A keyed hub slides on the 50 mm end of a track drive shaft, and this part keeps it there. The shaft ends 2 mm inside the hub's outer face and has an M16 thread in its centre. The hub's keyway is 14 mm wide and reaches 29 mm from the axis. Its nose is just under 80 mm across and carries a sprocket with an 80 mm bore, which wears and should come off without disturbing the hub.

When the machine turns on the spot, the hub may push outward with 5 kN. Mud and water reach the part. 120 a year.

A flat disc under one M16 bolt does the job. Its diameter has two limits: it must cover the keyway to its corners, which needs 60 mm, and let the 80 mm sprocket bore pass over it. I choose 70 mm, so that a worn sprocket comes off with the disc and bolt in place.

The disc bridges the 50 mm bore, so it bends when the bolt is tightened. At 8 mm thick, 5 kN gives roughly 100 MPa at the edge of the 17.5 mm hole, and yielding starts there near 18 kN. The bolt is therefore tightened to about 50 N m, not to its full torque, and secured with thread-locking compound.

Disc and hole are laser cut from S355 plate in one pass, with no machining. Zinc plating protects it, since paint under a bolt head would settle and loosen the joint.

The model, in build123d:

```python
"""End washer."""

from types import SimpleNamespace as Sizes
from build123d import *

DRIVE = Sizes(mount_t=20, register=130, steps=(35, 43), cone=(124, 118), tube_l=159, bore=92, seats=(59, 129), collar=66, seat=50, hub_l=112, flange=150, flange_t=20, washer=(70, 8))  # washer: diameter and thickness; the other sizes are not used here
CLEAR = {3: 3.4, 4: 4.5, 6: 6.6, 8: 9, 10: 11, 12: 13.5, 16: 17.5, 20: 20.5}
ON_FLOOR = (Align.CENTER, Align.CENTER, Align.MIN)

with BuildPart() as washer:
    Cylinder(DRIVE.washer[0] / 2, DRIVE.washer[1], align=ON_FLOOR)
    Hole(CLEAR[16] / 2)

result = washer.part
```
